All lines of a packing robot enter through the rear of its cast base. This part closes the opening there and carries the fittings. Sizes are in mm from the centre of the opening.

- The opening is 252 × 92, in a machined face that is 308 wide at its foot and 297 at its top, and reaches 80 below and 76 above the centre.
- The face has six M6 threads, at x = −141, 0 and 141 and y = ±61. A rubber seal lies in it, on a centreline of 262 × 103 with corners of 12.
- Two connectors: body 35 × 73, flange 48 × 104, four M4 screws at 32 × 92.
- One battery box: body 75 × 75, flange 104 × 104, four M4 screws at 92 × 92.
- One M14 bulkhead air union, 17 across flats, and one M6 earth screw from inside.
- Screws are set with threadlocker. Dust and splashes must stay out (IP54).
- 400 a year.

The fittings need a flat, stiff carrier with threads, and nothing has to be bent. I laser-cut it from 6 mm S235, tap it and powder coat it, with the earth spot and all threads masked. Six millimetres give the M4 screws and the M6 earth screw at least one diameter of thread, so these need no nuts behind.

The plate is 300 × 140. The connectors sit at x = −92 and −32, in openings of 36 × 74, and the battery box at x = 80, in one of 76 × 76. That leaves 12 mm between the connector flanges. The 36 mm between connector and battery flange take the air union above and the earth screw below, both at x = 12. The union's hole is cut at 14.5 mm: one of 14 mm would leave its M14 thread no play, and the powder narrows the hole by another 0.1 to 0.2 mm, so the union wouldn't go in. At 14.5 mm, at least 0.3 mm of play is left after coating.

The tight spot is at the battery box: its two outer threads come within 0.5 mm of the seal's centreline at the corners. Those corners need a leak check.

The model, in FreeCAD:

```python
"""Connector plate."""

import FreeCAD as App
import Part
from FreeCAD import Vector

CLEARANCE = {4: 4.5, 5: 5.5, 6: 6.6, 8: 9, 10: 11, 12: 13.5, 16: 17.5}

PANEL_SIZE, PANEL_THICK = (300, 140), 6
PANEL_SPOTS = [(x, y) for x in (-141, 0, 141) for y in (-61, 61)]
SOCKET_X, SOCKET_CUT, SOCKET_SPOTS = (-92, -32), (36, 74), [(x, y) for x in (-16, 16) for y in (-46, 46)]
BATTERY_X, BATTERY_CUT, BATTERY_SPOTS = 80, 76, [(x, y) for x in (-46, 46) for y in (-46, 46)]
AIR_SPOT = (12, 25)
AIR_HOLE = 14.5  # clears the union's M14 thread, also when powder coated
EARTH_SPOT = (12, -25)


def rounded_box(x, width, height, r, z0, z1):
    """A box centred on (x, 0), from z0 to z1, with its upright edges rounded by r."""
    box = Part.makeBox(width, height, z1 - z0, Vector(x - width / 2, -height / 2, z0))
    upright = [e for e in box.Edges if e.BoundBox.ZLength > (z1 - z0) / 2]
    return box.makeFillet(r, upright)


def drill(spots, d):
    """Cutters for through holes of diameter d."""
    return [Part.makeCylinder(d / 2, PANEL_THICK + 2, Vector(x, y, -1)) for x, y in spots]


PANEL_CUTS = [(x, SOCKET_CUT) for x in SOCKET_X] + [(BATTERY_X, (BATTERY_CUT, BATTERY_CUT))]
PANEL_HOLES = drill(PANEL_SPOTS, CLEARANCE[6])
AIR_HOLES = drill([AIR_SPOT], AIR_HOLE)
SOCKET_TAPS = drill([(x + u, v) for x in SOCKET_X for u, v in SOCKET_SPOTS], 4)
BATTERY_TAPS = drill([(BATTERY_X + u, v) for u, v in BATTERY_SPOTS], 4)
EARTH_TAP = drill([EARTH_SPOT], 6)

part = rounded_box(0, PANEL_SIZE[0], PANEL_SIZE[1], 6, 0, PANEL_THICK)
for x, (w, h) in PANEL_CUTS:
    part = part.cut(rounded_box(x, w, h, 2, -1, PANEL_THICK + 1))
for hole in PANEL_HOLES + AIR_HOLES + SOCKET_TAPS + BATTERY_TAPS + EARTH_TAP:
    part = part.cut(hole)

result = part
Part.show(result)
```
